- When a walking robot loses power its knees fold. This part keeps the shin from landing metal on metal.
- It sits on the back of the shin, a flat aluminium face 16 mm wide. Distances run down from the knee axis.
- At 140 degrees, the most that the drive bends the knee, the thigh's metal edge stands about 3.5 mm off that face, 49 mm down. There must be no contact yet.
- If the thigh is twisted, contact comes earlier and about 10 mm further down.
- Load: half the robot's weight, 32 N, on a 142 mm thigh.
- Indoor use, rare landings. 80 a year.

With 3.5 mm of room at full bend, a pad 2 mm thick leaves 1.5 mm, so with the thigh straight it doesn't rub in use and is met about 2 degrees later.

Folded and at rest, the knee carries 32 x 0.142 = 4.5 N m. Over 49 mm that is about 92 N on the pad, which needs something soft but no special spring. For that, plain rubber sheet is enough, cut by laser, so no mould or punch is needed.

The landing itself is harder. With thigh and shin 142 mm each, a fall from standing to 140 degrees lowers the hip by 2 x 142 x (1 - cos 70°) = 187 mm, so up to 32 x 0.187 = 6 J a leg. The pad can't take that alone: over its 2 mm it would mean 3000 N on average. The drag of the leg's gearboxes must take nearly all of it, and how much they take isn't known yet. So before the first batch, cut the power of a standing robot on a slack safety line, and look for cuts in the pad and marks on the metal.

It is 16 mm wide, the full flat of the shin, to spread the edge's load. Its length of 30 mm, centred 51 mm down, reaches from 36 to 66 mm and so also covers the landing with a twisted thigh. Corners of 3 mm radius give peeling no sharp point to start from. It has no holes, as it is glued.

The part in CadQuery (millimetres):

```python
"""Knee bumper, lying flat. z = 0 is the face glued to the shin, y runs along the shin, and the origin lies 51 mm below the knee axis."""

import cadquery as cq

BUMPER = (16, 30, 2)

wide, long, thick = BUMPER

result = (
    cq.Workplane("XY")
    .box(wide, long, thick, centered=(True, True, False))
    .edges("|Z")
    .fillet(3)
)
```
